The side wall of our tracked robot's hull is 1.5 mm steel sheet, too thin to carry the track frame and track drive. Design the reinforcement inside it; we need 200 a year.

Datum: the drive's axis, y rearward, z up. The wall's outer outline runs through (-16, 78), (-41, 53), (-41, -9), (-12, -45), (453, -45), (493, -3), (493, 53) and (468, 78). Floor and deck sheets, also 1.5 mm, meet it along that line.

- A round gearbox, 60 mm across, passes through at the datum. Its housing outside is held by four M4 screws on a 68 mm circle, at 0, 90, 180 and 270 degrees.
- The track frame hangs on five M6 bolts at z = -15 and y = 99, 187, 275, 363 and 451. Over bumps it carries 760 N, 58 mm outside the wall.
- The hatch leaves 8.5 mm of depth inside the wall.

The frame's moment is 760 × 0.058 = 44 N m, or 8.8 N m a bolt. Each bolt sits 30 mm above the floor in a height of 123, so the wall above it sees 8.8 × 93 / 123 = 6.7 N m. An 88 mm strip of bare sheet would reach about 200 MPa.

I therefore run a rib from floor to deck at every bolt, 16 mm wide there and narrower toward both ends. In 6 mm plate, less the bolt hole, that gives 6,650 / 60 = 111 MPa before the wall and the rail help. The thickness also gives M6 one diameter of thread.

An 18 mm rail joins the ribs to a ring round the 60.5 mm gearbox hole, so one piece locates all nine threads. The outline stays 2.5 mm inside the wall's edge, clear of the floor and deck sheets.

S235 welds readily to the hull. The blank is laser-cut, then drilled and tapped in a jig.

CAD program (CadQuery, mm):

```python
"""Doubler. The brief's y runs along X and its z along Y; the drive's axis, its datum, is at X -226, Y 113. Z is the plate's thickness."""

import math
import cadquery as cq


def polar(radius, angle, centre=(0, 0)):
    return (centre[0] + radius * math.cos(math.radians(angle)), centre[1] + radius * math.sin(math.radians(angle)))


def circle_of(diameter, count, start=45):
    return [polar(diameter / 2, start + 360 * k / count) for k in range(count)]


NOSE_Y = -267
TAIL_Y = 267
BELLY_Z, CHIN_Z, BROW_Z, DECK_Z = 68, 110, 166, 191
CHIN_RUN, BROW_RUN, NOSE_CHIN_Z, NOSE_CHIN_RUN = 40, 25, 104, 29
HULL_SECTION = [(NOSE_Y + BROW_RUN, DECK_Z), (NOSE_Y, BROW_Z), (NOSE_Y, NOSE_CHIN_Z), (NOSE_Y + NOSE_CHIN_RUN, BELLY_Z),
                (TAIL_Y - CHIN_RUN, BELLY_Z), (TAIL_Y, CHIN_Z), (TAIL_Y, BROW_Z), (TAIL_Y - BROW_RUN, DECK_Z)]
DOUBLER_T, DOUBLER_R, DOUBLER_H, DOUBLER_INSET, RIB_HALF = 6, 39, 18, 2.5, (5, 8, 3)  # half widths at floor, bolt and deck
BAND = 4
RIB_H = 6
WHEEL_R, WHEEL_PITCH, FIRST_WHEEL_Y = 30, 88, -169
WHEEL_Z = WHEEL_R + BAND + RIB_H
WHEEL_Y = [FIRST_WHEEL_Y + k * WHEEL_PITCH for k in range(5)]
END_Z = 113
SPROCKET_Y = -226
FRAME_BOLT = (42, 58)
MOTOR_HOLE = 60.5
HOUSING_SCREWS = circle_of(68, 4, 0)


def at_stations(*points):
    """Where points of a station lie along one side, as y and z."""
    return [(y + dy, WHEEL_Z + dz) for y in WHEEL_Y for dy, dz in points]


def round_drive(points):
    return [(SPROCKET_Y + dy, END_Z + dz) for dy, dz in points]


bolts = at_stations(FRAME_BOLT)
flank = list(zip(RIB_HALF, (BELLY_Z, bolts[0][1], DECK_Z)))
rib = cq.Workplane("XY").polyline(flank + [(-y, z) for y, z in reversed(flank)]).close().extrude(DOUBLER_T)
wall = cq.Workplane("XY").polyline(HULL_SECTION).close().offset2D(-DOUBLER_INSET).extrude(DOUBLER_T)

part = (
    cq.Workplane("XY")
    .center(SPROCKET_Y, END_Z)
    .circle(DOUBLER_R)
    .extrude(DOUBLER_T)
    .union(
        cq.Workplane("XY")
        .center((SPROCKET_Y + bolts[-1][0]) / 2, bolts[0][1])
        .slot2D(bolts[-1][0] - SPROCKET_Y + DOUBLER_H, DOUBLER_H)
        .extrude(DOUBLER_T)
    )
)
for y, _ in bolts:
    part = part.union(rib.translate((y, 0, 0)))

result = (
    part.intersect(wall)
    .faces(">Z")
    .workplane(origin=(0, 0, DOUBLER_T))
    .pushPoints(round_drive([(0, 0)]))
    .hole(MOTOR_HOLE)
    .pushPoints(round_drive(HOUSING_SCREWS))
    .hole(4)
    .pushPoints(bolts)
    .hole(6)
)
```
